Please design the fast gear shaft in the grip drive of a child's prosthetic hand. It passes the motor's torque from a small D-bored cam to the main wheel, 4.5 times slower.

Distances run rearward from the inner face of the front bush.
- Front bush: bore 3 mm, 3 mm long, forward of the datum.
- Main wheel: 54 teeth, module 0.5, 20°, profile shift -0.3, axis 16.5 mm away, from 0.95 to 4.45. It can float 0.15 either way.
- Rear bush: bore 3 mm, from 4.7 to 8.5.
- Cam: from 8.6 to 11.2, bore 3.1 mm with a flat 1.05 mm from the axis. It must float on the shaft.
- Motor shaft: its end is at 11.3, and you must never touch it.

Keep 0.3 mm of end float between the bushes. A clutch limits the torque to 0.31 N m, either way, at up to 120 rpm. Grease; 300 a year.

With 54 teeth and 4.5 to 1, the pinion has 12. Their profile is shifted out by 0.3 to avoid undercut, which balances the wheel's -0.3 and keeps the 16.5 mm centre distance.

Teeth and shaft are one piece, so no joint carries torque at this size. The teeth are 4.4 mm wide. That covers the wheel to within 0.2 mm wherever the two float, and their end faces serve as the thrust shoulders: 4.7 - 4.4 leaves the 0.3 mm of float. A tooth carries 0.31 / 0.003 = 103 N, about 180 MPa at its root.

Both journals are 2.96 mm. The rear one runs on through the bush and ends in a flat 0.98 mm from the axis. It fits the cam's bore with play and stops about 0.4 mm short of the motor shaft.

16MnCr5 is turned, flatted, hobbed and case-hardened, which gives hard teeth on a tough core. The journals are ground afterwards.

The part in FreeCAD (millimetres):

```python
"""Drive pinion. z = 0 is the front of the teeth, 0.15 behind the brief's datum in mid-float, and z points forward. The flat at the rear end takes the cam."""

import math
import FreeCAD as App
import Part
from FreeCAD import Vector


def polar(radius, angle):
    return Vector(radius * math.cos(math.radians(angle)), radius * math.sin(math.radians(angle)), 0)


RUN = 0.04  # play of a shaft that turns
SLIP = 0.02  # how much nearer the axis the flat lies than its nominal distance
FLOAT = 0.1  # a small gap
END_FLOAT = 0.3  # of both gear shafts of the grip; 0.05 to 0.55 with every length at its limit
LEAD_IN = 0.3
SPINDLE_D, SPINDLE_FLAT = 3, 1  # all small shafts; the flat's distance from the axis
DRIVE_PINION = (0.5, 12, 0.3)
BACKLASH = 0.04  # taken off the teeth of each gear
PRESSURE_ANGLE = 20


def pitch_radius(gear):
    return gear[0] * gear[1] / 2


def tip_radius(gear):
    return pitch_radius(gear) + gear[0] * (1 + gear[2])


BORE_FLOOR_Y = -3.2
PLATE_Y, PLATE_T = 11, 2.5  # the hand's side plates: from its middle to their inner faces, and their thickness
BUSH_L = 2.2
BUSH_FLANGE_T = 0.8
BUSH_SEAT_DEPTH = PLATE_T - BUSH_L
MAIN_END_Y = PLATE_Y - BUSH_FLANGE_T - END_FLOAT / 2
GEAR_Y = -MAIN_END_Y - BUSH_SEAT_DEPTH
DRIVE_PINION_W, JOURNAL_L = 4.4, 3
LID_T = 1.2
CAM_T = 2.6
CAM_Y = BORE_FLOOR_Y + LID_T + FLOAT
CLAW_Y = CAM_Y + CAM_T + FLOAT


def spline(points):
    curve = Part.BSplineCurve()
    curve.interpolate(points)
    return curve.toShape()


def toothed(gear, backlash=BACKLASH):
    """The face of an involute gear, with a tooth on +x."""
    module, teeth, shift = gear
    pitch, tip = pitch_radius(gear), tip_radius(gear)
    root, pressure = tip - 2.25 * module, math.radians(PRESSURE_ANGLE)
    base = pitch * math.cos(pressure)
    involute = lambda r: math.tan(a := math.acos(min(base / r, 1))) - a
    thick = math.pi * pitch / teeth + 2 * shift * module * math.tan(pressure) - backlash
    half = lambda r: math.degrees(thick / 2 / pitch + involute(pitch) - involute(r))
    radii = [root + (tip - root) * k / 5 for k in range(6)]
    edges, step = [], 360 / teeth
    for k in range(teeth):
        rising = [polar(r, k * step - half(r)) for r in radii]
        falling = [polar(r, k * step + half(r)) for r in reversed(radii)]
        edges += [spline(rising), Part.Arc(rising[-1], polar(tip, k * step), falling[0]).toShape(),
                  spline(falling),
                  Part.Arc(falling[-1], polar(root, (k + 0.5) * step), polar(root, (k + 1) * step - half(root))).toShape()]
    return Part.Face(Part.Wire(edges))


def section(*points):
    """A half section for revolving about z: (radius, z), or (radius, z, chamfer)."""
    spots, out = [Vector(p[0], 0, p[1]) for p in points], []
    for k, (p, spot) in enumerate(zip(points, spots)):
        out += [spot + (spots[n % len(spots)] - spot).normalize() * p[2] for n in (k - 1, k + 1)] if len(p) > 2 else [spot]
    return Part.Face(Part.makePolygon(out + [out[0]]))


def turned(face):
    return face.revolve(Vector(0, 0, 0), Vector(0, 0, 1), 360)


def drilled(d, depth):
    """A blind hole from z = 0 down, with the drill's point."""
    r = d / 2
    return turned(section((0, 0), (r, 0), (r, -depth), (0, -depth - r * math.tan(math.radians(20)))))


DRIVE_FLAT_Z, DRIVE_END_Z = [GEAR_Y - y + END_FLOAT + FLOAT for y in (CAM_Y, CLAW_Y)]  # as it floats, it presses on neither cam nor motor shaft
CENTRE_HOLE_D, CENTRE_HOLE_DEPTH = 1.4, 1.5

r = (SPINDLE_D - RUN) / 2
pinion = turned(section((0, JOURNAL_L), (r, JOURNAL_L, LEAD_IN), (r, DRIVE_END_Z, LEAD_IN), (0, DRIVE_END_Z)))
pinion = pinion.fuse(toothed(DRIVE_PINION).extrude(Vector(0, 0, -DRIVE_PINION_W))).removeSplitter()
pinion = pinion.cut(Part.makeBox(1, 4, 10, Vector(SPINDLE_FLAT - SLIP, -2, DRIVE_FLAT_Z - 10)))
pinion = pinion.cut(drilled(CENTRE_HOLE_D, CENTRE_HOLE_DEPTH).translated(Vector(0, 0, JOURNAL_L)))

result = pinion
Part.show(result)
```
